A removable rear cover must close a kiosk's screen housing, 394 x 345 mm outside with R22 corners, against rain and meddling, and let cooling air through. From its centre, the housing has M4 threads at 65 to each side, 158.5 above and below, and at 183 to each side at heights -140, 0 and 140, with a 2 mm foam gasket between that should be squeezed to 1.3; two 80 mm fans, hung on the cover 90 mm to each side, draw in 7 l/s together, and filter mats of 164 x 86 mm for the outgoing air are centred 100 above and below. The yearly need is 200, and sun and driving rain strike it.

Thirty rain hoods decide the process. A turret punch makes louvres, holes and dimples in a 1.5 mm DC01 blank; a laser cannot raise a hood.

The blank is 388 x 339 mm, 3 mm inside the housing's outline all round. At each of ten screws a dimple 1.3 mm high stands on the housing. Screws can then be tight while the foam keeps its 1.3 mm.

Each louvre is 70 x 10 mm, 5 high, and opens downward. Clear of the sheet its mouth is 3.5 mm high, about 2.2 cm². Five behind each fan pass 3.5 l/s at about 3 m/s. Twenty more, above and below, give the outgoing air twice the area of both intakes. The fans' weld studs go on before coating, with threads masked.

The part in build123d (millimetres):

```python
"""Head cover."""

from build123d import *

SKIN = 1.5
CLEAR = {3: 3.4, 4: 4.5, 5: 5.5, 6: 6.6, 8: 9}  # ISO 273 clearance holes
LOUVRE, LOUVRE_PITCH = (70, 10, 5), 16  # length, width, height
OUTLET_X = 42
OUTLET_ROWS = 5
FAN_ROWS = 5
HEAD_W = 394
HEAD_H = 345
HEAD_R = 22
LUG_INSET = 14
LUG_X = 65
LUG_Z = 140
COVER_INSET = 3
DIMPLE_D = 9
DIMPLE_H = 1.3
HEAD_LOUVRE_Z, HEAD_FAN_X = 100, 90  # two fans blow 7 l/s of filtered air at the display's back, and it leaves above and below
UNDER = (Align.CENTER, Align.CENTER, Align.MAX)


def both(half, middle=0):
    return middle - half, middle + half


def grid(us, vs):
    return [(u, v) for u in us for v in vs]


def row(count, pitch, middle=0):
    return [middle + (k - (count - 1) / 2) * pitch for k in range(count)]


def louvres(points):
    """Punched hoods on the face z = SKIN, open toward -y."""
    l, w, h = LOUVRE
    base = [(-l / 2, -w / 2, 0), (l / 2, -w / 2, 0), (l / 2, w / 2, 0), (-l / 2, w / 2, 0)]
    wedge = ConvexPolyhedron([*base, (h - l / 2, -w / 2, h), (l / 2 - h, -w / 2, h)], mode=Mode.PRIVATE)
    for z, mode in ((SKIN, Mode.ADD), (0, Mode.SUBTRACT)):
        with Locations(*[(x, y, z) for x, y in points]):
            add(wedge, mode=mode)


LUGS = grid(both(LUG_X), both(HEAD_H / 2 - LUG_INSET)) + grid(both(HEAD_W / 2 - LUG_INSET), row(3, LUG_Z))
HEAD_LOUVRES = grid(both(HEAD_FAN_X), row(FAN_ROWS, LOUVRE_PITCH)) + grid(both(OUTLET_X), [z for middle in both(HEAD_LOUVRE_Z) for z in row(OUTLET_ROWS, LOUVRE_PITCH, middle)])

with BuildPart() as part:
    with BuildSketch():
        RectangleRounded(HEAD_W - 2 * COVER_INSET, HEAD_H - 2 * COVER_INSET, HEAD_R - COVER_INSET)
    extrude(amount=SKIN)
    for z, mode in ((0, Mode.ADD), (SKIN, Mode.SUBTRACT)):
        with Locations(*[(x, y, z) for x, y in LUGS]):
            Cone(DIMPLE_D / 2, DIMPLE_D / 2 + DIMPLE_H, DIMPLE_H, align=UNDER, mode=mode)
    with Locations(*LUGS):
        Hole(CLEAR[4] / 2)
    louvres(HEAD_LOUVRES)

result = part.part
```
